The link between a robot's shoulder and elbow, carried on one side only.

- Datum: the shoulder axis, z along it; x points to the elbow axis, at x = 1,150.
- Shoulder reducer: face at z = 150, spigot 280, twelve M16 on 220.
- Elbow reducer: face at z = 180, spigot 230, ten M16 on 180.
- Counterbalance: a 50 mm pin, 90 deep from z = 300, at x = -15.5, y = 177. It pulls 27 to 44 kN, 30 mm beyond that face.
- End stops: 50 mm buffers (M16), 40 high, meet a shoulder lug at radius 231, z = 118; the forearm's buffers meet this part at radius 205 from the elbow, z = 138, 20 mm either side of the centre line.
- Swing: with the link level, the shoulder lug, 58 wide, stands at 255 degrees, counted from x toward y. From there the link turns 120 degrees toward y and 70 the other way; the buffers meet the lug 2 degrees later.
- A 38 mm cable bundle passes inside from joint to joint. The link's earth lead ends on an M8 screw in the shoulder pocket.
- Zeroing: an M8 gauge cartridge at each joint points at its axis. One sits at radius 185 from the shoulder, 50 degrees, z = 128; the other at radius 155 from the elbow, 145 degrees, z = 160.
- From x = 300 to 850 the folded forearm fills the space up to z = 125.
- Bending: 22,000 Nm at worst.
- 300 a year.

A one-sided link is bent and twisted together, so I want a closed section, and the cables want it hollow. A sand casting in ductile iron gives both, with the pin boss and stops in the same piece.

The wall is 20 mm. The slimmest section, at x = 650, is 248 deep and 158 thick. Even if all 22,000 Nm reached it, the stress would be about 30 MPa. The link deepens to 400 at the shoulder, and it starts at z = 152 or more along the middle, clear of the forearm.

Each joint has a 30 mm floor with a pocket behind it, through which the M16 screws go in and the cables come out. The pin's boss reaches into the shoulder pocket. Cast buttresses back the buffers, and a lug near the elbow meets the forearm's. The core's support leaves a 50 mm hole on the centre line, where bending stress is least. The reducers' seats, the floors under the screw heads, and the pin's bore and face are milled.

The part in CadQuery (millimetres):

```python
"""Link arm."""

import math
import cadquery as cq


class Holes:
    """Like holes. Each place lies on the face, z out of it. With a thread length, d is the thread's size."""

    def __init__(self, places, d, depth, thread=0):
        self.places, self.d, self.depth, self.thread = places, d, depth, thread

    @property
    def drill(self):
        return round(self.d - PITCH[self.d] + 0.01, 1) if self.thread else self.d


def pos(x=0, y=0, z=0):
    return cq.Location((x, y, z))


def turned(angle, axis=(0, 0, 1)):
    return cq.Location((0, 0, 0), axis, angle)


def polar(r, angle):
    return r * math.cos(math.radians(angle)), r * math.sin(math.radians(angle))


def circle_of(face, d, count, first=0):
    return [face * pos(*polar(d / 2, first + 360 * k / count)) for k in range(count)]


def level(z):
    return pos(0, 0, z)


def under(z):
    return level(z) * turned(180, (1, 0, 0))


def radial(r, angle, z, rise=0):
    """A place on a round wall about z, facing out; rise tips it up by the wall's draft."""
    return turned(angle) * pos(r, 0, z) * turned(90 - rise, (0, 1, 0))


def buffer_seats(r, z, contacts, stop_w, rise):
    """Seats of two buffers whose end faces meet the flanks of a stop when it stands at those angles."""
    return [turned(angle) * pos(r, way * (stop_w / 2 + BUFFER_H)) * radial(0, -90 * way, z, rise) for angle, way in zip(contacts, (-1, 1))]


LINK_LENGTH = 1150
A2_RANGE = (-120, 70)
LINK_END = pos(LINK_LENGTH)
FORWARD = cq.Location(cq.Plane((0, 0, 0), (0, 1, 0), (1, 0, 0)))
PITCH = {3: 0.5, 4: 0.7, 5: 0.8, 6: 1, 8: 1.25, 10: 1.5, 12: 1.75, 16: 2, 20: 2.5, 24: 3}
CLEAR = {3: 3.4, 4: 4.5, 5: 5.5, 6: 6.6, 8: 9, 10: 11, 12: 13.5, 16: 17.5, 20: 22, 24: 26}
STOCK, DRAFT, LEAD_IN = 4, 2, 1
GAUGE_REACH = 20
GAUGE_LUG = (14, 26)
GAUGE_THREAD = (8, 16, 11)
OVERRUN, BUFFER_D, BUFFER_H = 2, 50, 40
FIXTURE = 6.8  # holes that screw a large casting or plate to the machine table
PILOT_DEPTH = 5
LINK_SEAT_2 = 150
CARRIER_2, CARRIER_3 = 280, 230  # diameters of the carriers' seats
STOP_2_R = 231
STOP_2_ANGLE = 255
STOP_2_Z = 118
STOP_2 = (50, 58)
PIN_D, PIN_DEPTH = 50, 90
LINK_ROWS = [(0, -200, 200, 160, 292, 5), (150, -166, 166, 156, 298, 4.5), (320, -138, 138, 152, 306, 4), (650, -124, 124, 156, 314, 4), (870, -130, 130, 172, 316, 4),
             (1020, -142, 142, 186, 314, 4.5), (LINK_LENGTH, -150, 150, 190, 312, 5)]
LINK_PARTING, LINK_WALL, LINK_SEAT_3, HUB_FLOOR, HUB_RELIEF, HUB_BLEND = 235, 20, 180, 30, 130, 10
HUB_2, HUB_3 = (320, 320), (266, 232)  # diameters of the seat's boss and of the pocket behind it
HUB_FLARE = 6
CABLE_WAY, CORE_HOLE_X, CORE_HOLE_D = 64, 667, 50
CABLE_WAY_Z = (232, 254)
LINK_EARTH = turned(215) * pos(80, 0, LINK_SEAT_2 + HUB_FLOOR)
CRANK_R, CRANK_ANGLE, CRANK_D, CRANK_TOP = 178, 95, 90, 300
CRANK = polar(CRANK_R, CRANK_ANGLE)
CONTACTS_2 = (STOP_2_ANGLE + A2_RANGE[0] - OVERRUN, STOP_2_ANGLE + A2_RANGE[1] + OVERRUN)
BUFFERS_2 = buffer_seats(STOP_2_R, STOP_2_Z, CONTACTS_2, STOP_2[1], -DRAFT)
BUTTRESS = [(-26, 0), (26, 0), (19, 28), (-41, 82), (-66, 60)]  # behind each buffer: out from its middle, and back from its seat
EAR, EAR_Z = [(-70, -22), (29, -3), (22, 30), (-41, 86), (-125, 66)], (175, 247)  # joins the upper buttress to the hub
STOP_3_Z = 138
STOP_3_LOW = 113
STOP_3_AT = pos(LINK_LENGTH - 232)
STOP_3 = (120, 40)
GAUGE_2, GAUGE_3 = radial(165 + GAUGE_REACH, 50, 128, -DRAFT), LINK_END * radial(135 + GAUGE_REACH, 145, 160, -DRAFT)
LINK_HOLES = {
    "carrier 2": Holes(circle_of(level(LINK_SEAT_2 + HUB_FLOOR), 220, 12, 20), CLEAR[16], HUB_FLOOR + 1),
    "carrier 3": Holes(circle_of(LINK_END * level(LINK_SEAT_3 + HUB_FLOOR), 180, 10, 18), CLEAR[16], HUB_FLOOR + 1),
    "buffers": Holes(BUFFERS_2, 16, 32, 28),
    "earth": Holes([LINK_EARTH], 8, 22, 18),
    "gauges": Holes([GAUGE_2, GAUGE_3], *GAUGE_THREAD),
}
LINK_FIXTURE = Holes([p for face in (level(LINK_SEAT_2), LINK_END * level(LINK_SEAT_3)) for p in circle_of(face * level(HUB_FLOOR - 1), 90, 3)], FIXTURE, HUB_FLOOR)


def group(shapes):
    return cq.Workplane("XY").newObject(shapes)


def polygon(points):
    return cq.Wire.makePolygon(points, close=True)


def disc(d, z0, z1, place=pos(), draft=0):
    """A round boss or bore from z0, where it is d across, to z1; draft narrows it toward z1."""
    start, height = place * (level(z0) if z1 > z0 else under(z0)), abs(z1 - z0)
    if draft:
        return cq.Solid.makeCone(d / 2, d / 2 - height * math.tan(math.radians(draft)), height).moved(start)
    return cq.Solid.makeCylinder(d / 2, height).moved(start)


def drafted(outline, r, root, tip, draft=DRAFT):
    """A lug with corners of radius r that has that level outline, and narrows with the draft from the height root to tip."""
    slope = math.copysign(math.tan(math.radians(draft)), root - tip)
    ends = []
    for z in (root, tip):
        rise = z - outline.Center().z
        end = cq.Face.makeFromWires(outline.offset2D(slope * rise, "intersection")[0])
        ends.append(end.fillet2D(r, end.Vertices()).outerWire().moved(level(rise)))
    return cq.Solid.makeLoft(ends, True)


def gauge_lug(gauge, root):
    """The cast lug behind a radial gauge's seat, from the height root."""
    face = cq.Plane(gauge)
    out, z = face.zDir, face.origin.z
    place = cq.Location(cq.Plane(face.origin, cq.Vector(out.x, out.y, 0), cq.Vector(0, 0, 1)))
    outline = cq.Workplane("XY").rect(*GAUGE_LUG).val().moved(place * pos(-GAUGE_LUG[0] / 2))
    return drafted(outline, 3, root, z + math.copysign(GAUGE_LUG[1] / 2 - 1, z - root))


def beside_buffer(seat, contact, out, back):
    """A point level with a buffer's seat: so far out from the seat, away from the joint's axis, and back from it."""
    face = cq.Plane(seat)
    return face.origin + cq.Vector(*polar(out, contact), 0) - cq.Vector(face.zDir.x, face.zDir.y, 0).normalized() * back


def revolved(corners):
    """What a half section of (radius, height) sweeps about z."""
    return cq.Workplane("XZ").polyline(corners).close().revolve(360, (0, 0, 0), (0, 1, 0)).val()


def seat(d, depth, face, lead=LEAD_IN):
    """The bore of a seat into that face, with its lead-in."""
    return revolved([(0, 0), (d / 2 + lead, 0), (d / 2, -lead), (d / 2, -depth), (0, -depth)]).moved(face)


def drill(*groups):
    """Drilled holes, tapped where they have a thread; blind holes end in the drill's point."""
    bores = []
    for holes in groups:
        r, point = holes.drill / 2, holes.drill / 2 / math.tan(math.radians(59))
        mouth = [(holes.d / 2, 0), (holes.d / 2, -holes.thread), (r, -holes.thread)] if holes.thread else [(r, 0)]
        bore = revolved([(0, 0), *mouth, (r, -holes.depth), (0, -holes.depth - point)])
        bores += [bore.moved(place) for place in holes.places]
    return group(bores)


def section(x, y0, y1, z0, z1, n, mid):
    """A link's outline across x: widest on the parting at mid, with draft to both sides. n: 2 an ellipse, 6 nearly square."""
    y, half, edges = (y0 + y1) / 2, (y1 - y0) / 2, []
    for high in (z1 - mid, z0 - mid):
        lean = min(math.tan(math.radians(1.5)) * abs(high), 0.6 * half)
        turns = [k * math.pi / 400 for k in range(401)]
        rise = [abs(math.sin(t)) ** (2 / n) if 0 < k < 400 else 0 for k, t in enumerate(turns)]
        fine = [cq.Vector(x, y + (half - lean * r) * math.copysign(abs(math.cos(t)) ** (2 / n), math.cos(t)), mid + high * r) for t, r in zip(turns, rise)]
        run = [0]
        for a, b in zip(fine, fine[1:]):
            run.append(run[-1] + (b - a).Length)
        points = [fine[0]]
        for k in range(1, 12):
            s = run[-1] * k / 12
            i = max(j for j, length in enumerate(run) if length <= s)
            points.append(fine[i] + (fine[i + 1] - fine[i]) * ((s - run[i]) / (run[i + 1] - run[i])))
        points.append(fine[-1])
        ways = [cq.Vector(0, -lean, way * high).normalized() * (run[-1] / 12) for way in (1, -1)]
        edges.append(cq.Edge.makeSpline(points, tangents=ways, parameters=list(range(13)), scale=False))
    return cq.Wire.assembleEdges(edges)


def hub_end(row, way):
    """Rows that close a link round the joint's axis, which lies in that row."""
    x, y0, y1, z0, z1, n, mid = row
    y, r, rows = (y0 + y1) / 2, (y1 - y0) / 2, []
    for f in (0.99, 0.97, 0.93, 0.87, 0.8, 0.7, 0.6, 0.5, 0.4, 0.3, 0.2, 0.12):
        out = math.sqrt(1 - f * f)
        deep = (1 - out ** n) ** (1 / n)
        rows.append((x + way * r * out, y - r * f, y + r * f, mid + (z0 - mid) * deep, mid + (z1 - mid) * deep, 2.4 + (n - 2.4) * f * f, mid))
    return rows[::way]


def even(rows, count):
    """Rows at even steps, on curves that pass through the given ones and never overshoot them."""
    steps = [math.hypot(b[0] - a[0], max(abs(v - u) for u, v in zip(a[1:5], b[1:5]))) for a, b in zip(rows, rows[1:])]
    rates = [[(v - u) / h for u, v in zip(a, b)] for a, b, h in zip(rows, rows[1:], steps)]
    slopes = [rates[0], *([2 * p * q / (p + q) if p * q > 0 else 0 for p, q in zip(a, b)] for a, b in zip(rates, rates[1:])), rates[-1]]
    out = []
    for i in range(count):
        s, k = i * sum(steps) / (count - 1), 0
        while k < len(steps) - 1 and s > steps[k]:
            s, k = s - steps[k], k + 1
        t, h = s / steps[k], steps[k]
        out.append([(1 + 2 * t) * (1 - t) ** 2 * a + t * (1 - t) ** 2 * h * p + t * t * (3 - 2 * t) * b + t * t * (t - 1) * h * q for a, b, p, q in zip(rows[k], rows[k + 1], slopes[k], slopes[k + 1])])
    return out


def body(rows, mid=0, wall=0, hubs=(), count=30):
    """A smooth solid through rows, or with wall the room inside it. hubs: -1 closes the start and 1 the end round a joint."""
    rows = [(x, y0 + wall, y1 - wall, z0 + wall, z1 - wall, n, mid) for x, y0, y1, z0, z1, n in rows]
    rows = (hub_end(rows[0], -1) if -1 in hubs else []) + rows + (hub_end(rows[-1], 1) if 1 in hubs else [])
    return cq.Solid.makeLoft([section(*row) for row in even(rows, count)])


LINK_HUBS = [(pos(), LINK_SEAT_2, HUB_2, CARRIER_2), (LINK_END, LINK_SEAT_3, HUB_3, CARRIER_3)]


def link_skin():
    buttresses = [[beside_buffer(place, contact, *corner) for corner in BUTTRESS] for place, contact in zip(BUFFERS_2, CONTACTS_2)]
    ear = [beside_buffer(BUFFERS_2[0], CONTACTS_2[0], *corner) for corner in EAR]
    link = group([body(LINK_ROWS, LINK_PARTING, hubs=(-1, 1), count=56)])
    for hub, z, (boss, _), _ in LINK_HUBS:
        x, low, reach = hub.toTuple()[0][0], z - PILOT_DEPTH - STOCK, boss / 2 + 15
        # the ring where the boss leaves the body
        ring = cq.selectors.BoxSelector((x - reach, -reach, low + 1), (x + reach, reach, LINK_PARTING - 15), boundingbox=True)
        link = (
            link.union(disc(boss, low, LINK_PARTING - 15, hub, -HUB_FLARE))
            .edges(ring).fillet(HUB_BLEND)
            .cut(disc(HUB_RELIEF, low, z + 1, hub, 10))
        )
    stop = cq.Workplane("XY").rect(*STOP_3).val().moved(STOP_3_AT * level(STOP_3_Z))
    return (
        link
        .union(group([disc(CRANK_D, LINK_PARTING, end, pos(*CRANK), DRAFT) for end in (176, CRANK_TOP + STOCK)]))
        .union(group([drafted(polygon(ear).moved(level(k * 2 * (LINK_PARTING - STOP_2_Z))), 12, LINK_PARTING, end) for k, end in enumerate(EAR_Z)]))
        .union(group([drafted(polygon(corners), 5, LINK_PARTING - 30, STOP_2_Z - BUFFER_D / 2 - 1) for corners in buttresses]))
        .union(drafted(stop, 8, LINK_PARTING - 30, STOP_3_LOW))
        .union(group([gauge_lug(gauge, LINK_PARTING - 20) for gauge in (GAUGE_2, GAUGE_3)]))
    )


def link_pockets(top):
    """The pocket in each hub, up to that height; the crank's boss stands in the first."""
    pockets = cq.Workplane("XY")
    for hub, z, (_, pocket), _ in LINK_HUBS:
        pockets = (
            pockets.union(disc(pocket, z + HUB_FLOOR + STOCK, top, hub))
            .union(disc(HUB_RELIEF, z + HUB_FLOOR + STOCK, z + HUB_FLOOR - 1, hub, 10))
        )
    return (
        pockets.cut(disc(CRANK_D - 6, LINK_SEAT_2, CRANK_TOP + STOCK, pos(*CRANK)))
        .union(disc(PIN_D - 2 * STOCK, 190, CRANK_TOP + STOCK, pos(*CRANK)))
    )


def link_room():
    """The hollow between the hubs, with a cable way into each pocket."""
    return (
        group([body(LINK_ROWS, LINK_PARTING, LINK_WALL)])
        .intersect(cq.Workplane("XY").box(LINK_LENGTH - 160, 500, 500).translate((LINK_LENGTH / 2 + 10, 0, LINK_PARTING)))
        .cut(group([disc(pocket + 2 * LINK_WALL - 4, 0, 400, hub) for hub, _, (_, pocket), _ in LINK_HUBS]))
        .union(disc(CABLE_WAY, 120, 220, level(CABLE_WAY_Z[0]) * FORWARD))
        .union(disc(CABLE_WAY, LINK_LENGTH - 170, LINK_LENGTH - 80, level(CABLE_WAY_Z[1]) * FORWARD))
        .union(disc(CORE_HOLE_D + 4, LINK_PARTING - 20, 110, pos(CORE_HOLE_X), DRAFT))
    )


link = link_skin().cut(link_pockets(330)).cut(link_room())
for hub, z, (boss, _), carrier in LINK_HUBS:
    link = (
        link.cut(disc(boss + 6, z - PILOT_DEPTH, z - PILOT_DEPTH - STOCK - 1, hub))
        .cut(group([seat(carrier, PILOT_DEPTH, hub * under(z - PILOT_DEPTH))]))
        .cut(disc(carrier - 22, z + HUB_FLOOR, z + HUB_FLOOR + STOCK + 1, hub))
    )
link = (
    link.cut(disc(CRANK_D, CRANK_TOP, CRANK_TOP + STOCK + 1, pos(*CRANK)))
    .cut(group([seat(PIN_D, PIN_DEPTH + 2, pos(*CRANK, CRANK_TOP))]))
    .cut(drill(LINK_FIXTURE, *LINK_HOLES.values()))
)

result = link
```
